- Fixed point from which two M4 jack screws push a belt idler's holder along the floor of an actuator, to tension the belt. Heights are from that floor, widths from the centreline.
- Floor: 61 mm wide between the rail seats, with an M4 thread at ±26 mm.
- Holder: it offers two cheeks to push on, each from 14.7 to 22 mm out, starting at the floor. Their front is 12.5 mm along the belt from the line of the floor's two threads, and can slide 3.5 mm either way.
- The belt's lower run passes over the floor: 22 mm wide, underside at 7.9 mm.
- The carriage's guide blocks can pass overhead from 22 mm outward, at 14.5 mm.
- Force: 600 N along the belt while it is being tensioned, shared by both screws. The holder is then locked to the floor and carries the changes in pull itself.
- The screws are turned from the side away from the holder. There an M4 lock nut on each, 7 mm across flats, bears on this part.
- 800 a year.

The belt runs right through the place where this part must stand, so it becomes a low bar with two posts. The bar is 6.5 mm high and passes 1.4 mm under the belt. The posts stand from 14 to 22 mm out, 3 mm clear of the belt's edges, and end at 13.5 mm, below the guide blocks.

Each post has a through M4 thread at 18.3 mm, the middle of the holder's cheek, and 9 mm up. The screws' sockets face the open side.

The bar is 60 mm wide, and its ends take the two floor screws. Along the belt it is 14 mm thick, which gives long threads and a footing against tipping: 600 N x 9 mm / 7 mm = 770 N, or 385 N on each floor screw. An M4 holds that easily.

It is milled from 6061-T6 plate; the profile is the same all through.

CAD program (CadQuery, mm):

```python
"""Tension anchor."""

import cadquery as cq

CLEAR = {3: 3.4, 4: 4.5, 5: 5.5, 6: 6.6}


def pair(y, x=0):
    return [(x, -y), (x, y)]


def both_sides(half):
    """An outline from its half on the side of +u."""
    return [*half, *[(-u, v) for u, v in reversed(half)]]


FLOOR = 10
CHEEK_HALF = 22
HOLDER_HALF = 30
LOCK_Y = 26
TENSION_Y, TENSION_Z = 18.3, 19  # the tension screws push the holder's cheeks, and their sockets look into the open belt bay
ANCHOR_T = 14
ANCHOR_FOOT = 6.5
ANCHOR_H = 13.5
ANCHOR_WAY = 14

TENSION = [(y, TENSION_Z - FLOOR) for _, y in pair(TENSION_Y)]


def make_tension_anchor():
    """It stands on the floor in front of the holder, and the lower run of the belt passes between its posts."""
    return (
        cq.Workplane("YZ")
        .polyline(both_sides([(HOLDER_HALF, 0), (HOLDER_HALF, ANCHOR_FOOT), (CHEEK_HALF, ANCHOR_FOOT), (CHEEK_HALF, ANCHOR_H), (ANCHOR_WAY, ANCHOR_H), (ANCHOR_WAY, ANCHOR_FOOT)]))
        .close()
        .pushPoints(TENSION)
        .circle(4 / 2)
        .extrude(ANCHOR_T / 2, both=True)
        .copyWorkplane(cq.Workplane("XY", origin=(0, 0, ANCHOR_FOOT)))
        .pushPoints(pair(LOCK_Y))
        .hole(CLEAR[4], ANCHOR_FOOT)
    )


result = make_tension_anchor()
```
